Twenty-six feet carry the bed of a robot's floor track, and each needs one of these parts: 1,560 a year. It is welded under a box beam 140 mm wide and takes a hollow M36 x 1.5 levelling screw, whose axis stands 72 mm outside the beam's outer face. Two upright gussets, 15 mm thick, stand on it 70 mm to either side of the screw and reach 135 mm out from the beam. The foot presses down with up to 84 kN. The beam's underside is 52 mm above the floor, the screw stands on a pad 20 mm thick, and the bed must be able to sink 5 mm from there.

Between pad and beam there are 32 mm, less 5 for levelling, so the plate may be 27 mm thick. I take 25, a stock size. The levelling thread is cut straight into it: 84,000 / (0.75 x pi x 36 x 25) = 40 MPa in shear, low enough for S235 without a separate nut or bush.

The outline is a plain rectangle, 170 x 245 mm, plasma-cut from plate. It reaches 145 mm out, which leaves 10 mm beyond the gussets' noses for the weld, and 100 mm in under the beam. Its width leaves 7.5 mm outside each gusset. The corners are rounded by 5 mm, and the pieces are tumbled, as feet are handled and stepped past. The thread is cut after welding, so that heat and spatter cannot spoil it.

The model, in OpenSCAD:

```openscad
// Foot plate. The origin is on the levelling screw's axis, at the plate's underside; the beam lies toward +Y, its outer face at y = 72.

$fn = 96;

FOOT_W = 170;
FOOT_OUT = 145;
FOOT_UNDER = 100;
FOOT_T = 25;
FOOT_SCREW_OUT = 72;
JACK_THREAD = 36;
eps = 0.01;

module oblong(x0, x1, y0, y1, r) {
    offset(r = r) offset(delta = -r)
        translate([x0, y0]) square([x1 - x0, y1 - y0]);
}

module foot_face() {
    oblong(-FOOT_W / 2, FOOT_W / 2, FOOT_SCREW_OUT - FOOT_OUT, FOOT_SCREW_OUT + FOOT_UNDER, 5);
}

module foot_plate() {
    difference() {
        linear_extrude(FOOT_T) foot_face();
        translate([0, 0, -eps]) cylinder(d = JACK_THREAD, h = FOOT_T + 2 * eps);
    }
}

foot_plate();
```
